One M8 countersunk bolt (ISO 10642) holds a wheel on its shaft, and this part passes the bolt's 12 kN to the aluminium hub. The hub's front face is the datum. Its bore is 25 mm, with a keyway reaching 15.8 mm from the axis, and the shaft ends 0.5 mm below the face. A hub cap leaves 9.3 mm in front of the face. Three cap bosses of 14.5 mm stand on a 22 mm radius and come down to 3.5 mm from the face; below that only 7.5 mm stems remain. The wheel is removed with hand tools and may get splashed. Yearly need: 3,000.

The bolt pulls near the middle and the hub only supports a ring outside its 25 mm bore, so the washer bends. It is 8 mm thick, which keeps the bending stress to roughly 280 MPa at 12 kN, at the edge of the bolt hole where it is highest. A plain 2.5 mm disc would see many times that. Tempered 42CrMo4 carries it easily, and zinc plating deals with splashes.

The outside is 32 mm. That covers the key, so it cannot work out, and puts about 40 MPa on the aluminium. Full thickness at 32 mm would run into the cap's bosses, so the front steps down to 27 mm and leaves a 2.5 mm brim.

The 90 degree seat takes the bolt head flush, which leaves 1.3 mm to the cap. All of it is round, so it is turned from bar.

CAD program (CadQuery, mm):

```python
"""End washer. z = 0 on its outer face; the step clears the cap's screw bosses."""

import cadquery as cq

CLEAR = {1.6: 1.8, 3: 3.4, 4: 4.5, 5: 5.5, 6: 6.6, 8: 9}  # clearance holes, ISO 273
SUNK_HEAD = {4: 8.96, 8: 17.92}  # ISO 10642
END_WASHER_D, END_WASHER_T, END_WASHER_TOP_D, END_WASHER_BRIM = 32, 8, 27, 2.5  # carries the wheel bolt's 12 kN (18 N m)

WASHER_STEP = END_WASHER_T - END_WASHER_BRIM
WASHER_OUTSIDE = [
    (END_WASHER_TOP_D / 2 - 0.5, 0),
    (END_WASHER_TOP_D / 2, 0.5),
    (END_WASHER_TOP_D / 2, WASHER_STEP),
    (END_WASHER_D / 2 - 0.3, WASHER_STEP),
    (END_WASHER_D / 2, WASHER_STEP + 0.3),
    (END_WASHER_D / 2, END_WASHER_T),
]
WASHER_BORE = [
    (SUNK_HEAD[8] / 2, 0),
    (CLEAR[8] / 2, (SUNK_HEAD[8] - CLEAR[8]) / 2),
    (CLEAR[8] / 2, END_WASHER_T),
]

washer = (
    cq.Workplane("XZ")
    .polyline(WASHER_OUTSIDE + WASHER_BORE[::-1])
    .close()
    .revolve(360, (0, 0, 0), (0, 1, 0))
)

result = washer
```
